Outboard half of a pool skimmer's port hull, which floods. Datum: x port, y aft, z up from the keel. Skin and seam follow the issued hull lines; the deck tray's underside is z = 123 − 0.055y.

The inner shell's 3.5 mm screws arrive along x at (172, −145, 42), (196, −25, 56), (199, 85, 56), (179, 245, 66) and, through lugs, at (144, −130, 111), (166, −20, 105), (172, 90, 99), (170, 180, 94). At the first four, its sockets, 7.7 mm wide and 2 mm deep, take the ends of this shell's bosses and locate it. The one at (199, 85, 56) is round; the others are slots 8.9 mm long in y, so that the shells may shrink differently.

It carries a 72 mm wheel, hub 11 long, on an upright 5 mm pin with a 9 mm head below and a clip 19.25 mm above the head's seat, at (192.5, −184, 64.5). Loads there: 110 N up, 100 N aft.

A lens 10 high follows y, z = (−120, 24), (20, 18.5), (163, 17.5). A rub strip's 4 mm pegs enter at (−112, 68), (−55, 62), (15, 61), (60, 61), (140, 61), (205, 61).

Pool water, sun; 20,000 a year.

The shell needs a fair curved skin, many fixing points and resistance to sun, so I mould it in ASA with a 3 mm wall. It is open toward the seam and draws sideways. The upright hole for the wheel's pin lies across that draw and takes a slide from below.

Eight 7.5 mm bosses run inboard to the screws. Their 2.8 mm pilot holes are blind, so no screw shows outside.

Two arms about 4 mm thick hold the wheel's pin from both ends. The pin stands about 22 mm off the skin, so lifting gives 110 × 22 = 2.4 N m. Two ribs, 12 mm high, stiffen the upper arm. They hold it to about 10 MPa even if it takes the whole load.

The lens opening is 10.3 mm high. The bilge slopes so flatly there that its lower edge would run out to a feather, so I end it in a land of about 0.6 mm. The strip's pegs get 4.1 mm holes. A shallow scoop, 1.2 mm deep, marks the side above the strip.

The part in CadQuery (millimetres):

```python
"""Outer hull port."""

import math
import cadquery as cq

PORT = (1, 0, 0)
STBD = (-1, 0, 0)
AFT = (0, 1, 0)
UP = (0, 0, 1)
WALL = 3
PILOT = 2.8  # for thread-forming screws
LEVELS = [(k / 17) ** 1.4 for k in range(18)]  # where the skins are lofted, closer at the keel
STATIONS = (0.002, 0.04, 0.13, 0.27, 0.5, 0.72, 0.9, 0.965, 0.998)
HULL_LINES = (
    (8, 0.041, -138, 190, (1, 2, 2, 2, 2, 2, 2, 2, 1)),
    (10, 0.041, -164, 204, (4, 8, 12, 17, 22, 24, 19, 12, 4)),
    (16, 0.034, -195, 224, (6, 12, 20, 30, 40, 42, 33, 21, 7)),
    (40, 0.005, -210, 250, (8, 13, 24, 37, 48, 48, 36, 25, 10)),
    (66, 0, -209, 264, (8, 13, 23, 38, 48, 47, 35, 26, 12)),
    (90, 0.02, -209, 252, (8, 13, 18, 30, 40, 38, 29, 24, 12)),
    (110, 0.045, -210, 224, (8, 14, 15, 23, 33, 30, 21, 16, 9)),
    (129, 0.055, -211, 204, (8, 15, 14, 21, 28, 24, 15, 11, 7)),
)
KEEL_X, KEEL_BOW_IN, KEEL_STERN_OUT = 173, 23, 9
SEAM = 0.1  # each hull shell stands back so far from the keel seam
RIDGE_X, RIDGE_SLANT = 153.4, 0.095  # the shells' upper edges fall away from this line, for draft
HULL_SCREWS = ((172, -145, 42), (196, -25, 56), (199, 85, 56), (179, 245, 66))  # where each well meets its boss
BOSS_D = 7.5
LIGHT_ARC, LIGHT_H = ((-120, 24), (20, 18.5), (163, 17.5)), 10  # side light, in y and z
SILL_LAND = 0.6  # the hull's edge under the side light ends in a land so high, not in a feather edge
RUB_PEGS = ((-112, 68), (-55, 62), (15, 61), (60, 61), (140, 61), (205, 61))
PEG_D = 4
SCOOP_OUTLINE, SCOOP_DEEP = ((-78, 82), (-20, 86), (54, 98), (54, 101), (-15, 96), (-72, 92)), 1.2
UNDERSIDE_Z, UNDERSIDE_FALL = 123, 0.055  # the deck tray lies on the hulls in this plane
LUGS = ((144, -130), (166, -20), (172, 90), (170, 180))  # clamped between the shells of a hull; the tray is screwed down on them
LUG_H = 20.5
LUG_SUNK = 1
LUG_SCREWS = tuple((x, y, UNDERSIDE_Z - UNDERSIDE_FALL * y + LUG_SUNK - LUG_H) for x, y in LUGS)
WHEEL_X, WHEEL_Y, WHEEL_Z = 192.5, -184, 64.5
WHEEL_HUB = 11
ARM_T, WHEEL_PIN, WHEEL_PIN_HEAD = 4, (5, 22), (9, 1.5)  # the pin's head and clip tie the arms together, which bear the machine if it is lifted there
WHEEL_PIN_Z = WHEEL_Z - WHEEL_HUB / 2 - ARM_T
ARM_RIB_Y, ARM_RIB_H = 7.5, 12  # on the upper arm
WHEEL_SLOT_Y = (-204, -145.5)  # the slot in the hull clears the tyre at both ends


def tan(degrees):
    return math.tan(math.radians(degrees))


def steps(count):
    return [k / count for k in range(count + 1)]


def mid(pair):
    return (pair[0] + pair[1]) / 2


def span(pair):
    return pair[1] - pair[0]


def post(at, length, d, draft):
    """A round post or hole that runs to port, d across where it starts, and narrows by its draft."""
    return cq.Solid.makeCone(d / 2, d / 2 - length * tan(draft), length, cq.Vector(at), cq.Vector(PORT))


def block(at, way, length, wide, high, radius=0, draft=1):
    """A block that runs along x and narrows by its draft. Wide lies along y."""
    outline = cq.Sketch().rect(wide, high)
    if radius:
        outline = outline.vertices().fillet(radius).reset()
    return cq.Workplane(cq.Plane(at, AFT, way)).placeSketch(outline).extrude(length, taper=draft)


def meets(solid, start, way):
    """Where a line from start first meets a solid."""
    start = cq.Vector(start)
    within = cq.Edge.makeLine(start, start + cq.Vector(way) * 200).intersect(solid)
    return min((v.Center() for v in within.Vertices()), key=lambda p: (p - start).Length)


def fair(points, t):
    """The point at t, 0 to 1, of the fair curve that these points pull (a cubic B-spline)."""
    spans = len(points) - 3
    knots, k = [0, 0, 0, *range(spans + 1), spans, spans, spans], min(int(t * spans), spans - 1)
    near = list(points[k:k + 4])
    for r in (1, 2, 3):
        for j in range(3, r - 1, -1):
            share = (t * spans - knots[j + k]) / (knots[j + k + 4 - r] - knots[j + k])
            near[j] = tuple(a + (b - a) * share for a, b in zip(near[j - 1], near[j]))
    return near[3]


def curve(points):
    return cq.Edge.makeSpline(points, parameters=list(range(len(points))))


def seam_x(y, z):
    """Where the two shells of the port hull meet: along the keel, and leaning inboard up the stem."""
    keel = KEEL_X - KEEL_BOW_IN * max((20 - y) / 230, 0) ** 3 + KEEL_STERN_OUT * max((y - 150) / 110, 0) ** 2
    return keel + (151 + 0.085 * y - keel) * max((z - 55) / 80, 0) ** 2


def hull_net():
    """The points that pull the outer skin of the port hull: breadth, y and z, level by level."""
    net = []
    for z, fall, bow, stern, outboard in HULL_LINES:
        level = []
        for t, b in zip((0, *STATIONS, 1), (0, *outboard, 0)):
            y = bow + (stern - bow) * t
            level.append((b, y, z - fall * y))
        net.append(level)
    return net


HULL_NET = hull_net()


def surface(u, v):
    """The outer skin of the port hull."""
    b, y, z = fair([fair(level, u) for level in HULL_NET], v)
    return cq.Vector(seam_x(y, z) + b, y, z)


def inward(u, v, inset):
    """The point that lies inset under the skin, whose u runs anticlockwise, seen from above, and whose v rises."""
    if not inset:
        return surface(u, v)
    along = surface(min(u + 0.002, 1), v) - surface(max(u - 0.002, 0), v)
    up = surface(u, min(v + 0.002, 1)) - surface(u, max(v - 0.002, 0))
    return surface(u, v) - along.cross(up).normalized() * inset


def flattened(points, v, inset, rise=0):
    """The lowest and the highest level stay plane; rise is the draft of the keel's flat."""
    if v not in (0, 1):
        return points
    z, fall = HULL_LINES[-int(v)][:2]
    return [cq.Vector(p.x, p.y, z - fall * p.y + (0.2 * inset if v else inset + rise * (p.x - KEEL_X))) for p in points]


def hull_top():
    """The plane that the hull's half ends in, under the tray."""
    slope = tan(0.6)
    return cq.Plane((RIDGE_X, 0, UNDERSIDE_Z), normal=(slope, UNDERSIDE_FALL - slope * RIDGE_SLANT, 1))


def waterline(v, inset):
    """Points of one level of the hull's half, inset under the skin."""
    return flattened([inward(u, v, inset * (v > 0)) for u in steps(24)], v, inset)


def hull_skin(inset=0):
    """The outer half of the port hull as one solid, inset under the skin. It runs on past the seam and above the tray's underside."""
    sections = []
    for v in LEVELS:
        points = waterline(v, inset)
        chord = [points[-1] + (points[0] - points[-1]) * t for t in steps(10)]
        back = [cq.Vector(seam_x(p.y, p.z) - (4 + inset / 2), p.y, p.z) for p in chord]
        sides = ([back[-1], *points[1:-1], back[0]], back)
        sections.append(cq.Wire.assembleEdges([curve(flattened(side, v, inset, tan(0.8))) for side in sides]))
    return cq.Solid.makeLoft(sections)


def beyond_seam(gap):
    """All that lies on the other side of the seam from the outer half, and gap more."""
    sections = []
    for z in range(-45, 176, 20):
        line = [cq.Vector(seam_x(y, z) + gap, y, z) for y in range(-260, 321, 20)]
        corners = [line[-1], cq.Vector(KEEL_X - 160, line[-1].y, z), cq.Vector(KEEL_X - 160, line[0].y, z), line[0]]
        sections.append(cq.Wire.assembleEdges([curve(line), *(cq.Edge.makeLine(a, b) for a, b in zip(corners, corners[1:]))]))
    return cq.Solid.makeLoft(sections)


def light_band(high, draft=1):
    """The side light's opening, high at x = 200, narrowing inboard."""
    outlines = [
        cq.Workplane("YZ", origin=(x, 0, 0))
        .moveTo(*LIGHT_ARC[0])
        .threePointArc(*LIGHT_ARC[1:])
        .offset2D(high / 2 + (x - 200) * tan(draft))
        .val()
        for x in (225, 171)
    ]
    return cq.Solid.makeLoft(outlines, True)


def sill_land(opening, skin):
    """All that lies outboard of the land on the lower edge of the side light's opening."""
    (fore, high), (aft, low) = LIGHT_ARC[0], LIGHT_ARC[-1]
    sill = [meets(opening, (200, fore + (aft - fore) * t, 0), UP) for t in steps(12)]
    foot = [meets(skin, (240, p.y, p.z - SILL_LAND), STBD) for p in sill]
    return (
        cq.Workplane("XY")
        .spline([(p.x, p.y) for p in foot])
        .lineTo(240, aft + 10)
        .lineTo(240, fore - 10)
        .close()
        .extrude(mid((low, high)))
    )


def wheel_pin_hole():
    """Through both arms, from the seat of the pin's head."""
    seat, bore = WHEEL_PIN_HEAD[0] / 2 + 1, WHEEL_PIN[0] / 2
    return (
        cq.Workplane("XZ", origin=(WHEEL_X, WHEEL_Y, WHEEL_PIN_Z))
        .polyline([(0, -80), (seat + 2, -80), (seat, 0), (bore, 0), (bore, WHEEL_PIN[1]), (0, WHEEL_PIN[1])])
        .close()
        .revolve(360, (0, 0, 0), (0, 1, 0))
    )


def wheel_slot():
    return block((WHEEL_X + 15, mid(WHEEL_SLOT_Y), WHEEL_Z), STBD, 53.5, span(WHEEL_SLOT_Y), WHEEL_HUB + 1, 3.5, 0.6)


def wheel_arms():
    grow = 60 * tan(0.6)
    arms = (
        cq.Workplane("XY", origin=(WHEEL_X, WHEEL_Y, WHEEL_Z))
        .circle(11)
        .extrude(WHEEL_HUB, both=True)
        .union(
            cq.Workplane("XY", origin=(0, 0, WHEEL_Z))
            .polyline([(156, -201), (WHEEL_X + 1.8, WHEEL_Y - 10.8), (WHEEL_X + 4, WHEEL_Y + 10.2), (172, -165)])
            .close()
            .extrude(WHEEL_HUB, both=True)
        )
        .intersect(block((WHEEL_X - 45, WHEEL_Y, WHEEL_Z), PORT, 60, 60 + 2 * grow, WHEEL_HUB + 2 * ARM_T + 2 * grow, 0, 0.6))
    )
    root, top = WHEEL_X - 34, WHEEL_Z + WHEEL_HUB / 2 + ARM_T
    for y in (WHEEL_Y - ARM_RIB_Y, WHEEL_Y + ARM_RIB_Y):
        rib = (
            cq.Workplane("XZ", origin=(0, y + 2, 0))
            .polyline([(root, top - 1), (WHEEL_X + 6, top - 1), (WHEEL_X + 6, top + 1), (root + 10, top + ARM_RIB_H), (root, top + ARM_RIB_H)])
            .close()
            .extrude(4)
        )
        arms = arms.union(rib.intersect(block((root, y, top), PORT, 45, 2.6, 40, 0, 0.55)))
    return arms


def make_outer_hull_port():
    skin, hollow = hull_skin(), hull_skin(WALL)

    # the bare wall, from the seam to the underside of the tray
    shell = (
        cq.Workplane(obj=skin)
        .union(wheel_arms())
        .cut(hollow)
        .cut(beyond_seam(SEAM))
        .cut(cq.Workplane(hull_top()).rect(800, 800).extrude(100))
    )

    # bosses end inside the middle of the wall
    inside = cq.Workplane(obj=hull_skin(WALL / 2)).union(beyond_seam(0.7))
    for at in HULL_SCREWS + LUG_SCREWS:
        shell = shell.union(cq.Workplane(obj=post(at, 40, BOSS_D, -0.6)).intersect(inside))
    for at in HULL_SCREWS + LUG_SCREWS:
        depth = meets(hollow, (240, *at[1:]), STBD).x - at[0] - 0.7
        shell = shell.cut(post(at, depth, PILOT, 0.55))

    opening = light_band(LIGHT_H + 0.3)
    shell = shell.cut(wheel_slot()).cut(wheel_pin_hole()).cut(opening).cut(sill_land(opening, skin))

    side = cq.Workplane("YZ", origin=(185, 0, 0))
    pegs = side.pushPoints(RUB_PEGS).circle((PEG_D + 0.1) / 2).extrude(40)
    shell = shell.cut(pegs)

    outline = cq.Sketch().polygon([*SCOOP_OUTLINE, SCOOP_OUTLINE[0]]).vertices().fillet(1).reset()
    scoop = cq.Workplane("YZ", origin=(185, 0, 0)).placeSketch(outline).extrude(40).cut(hull_skin(SCOOP_DEEP))
    return shell.cut(scoop)


result = make_outer_hull_port()
```
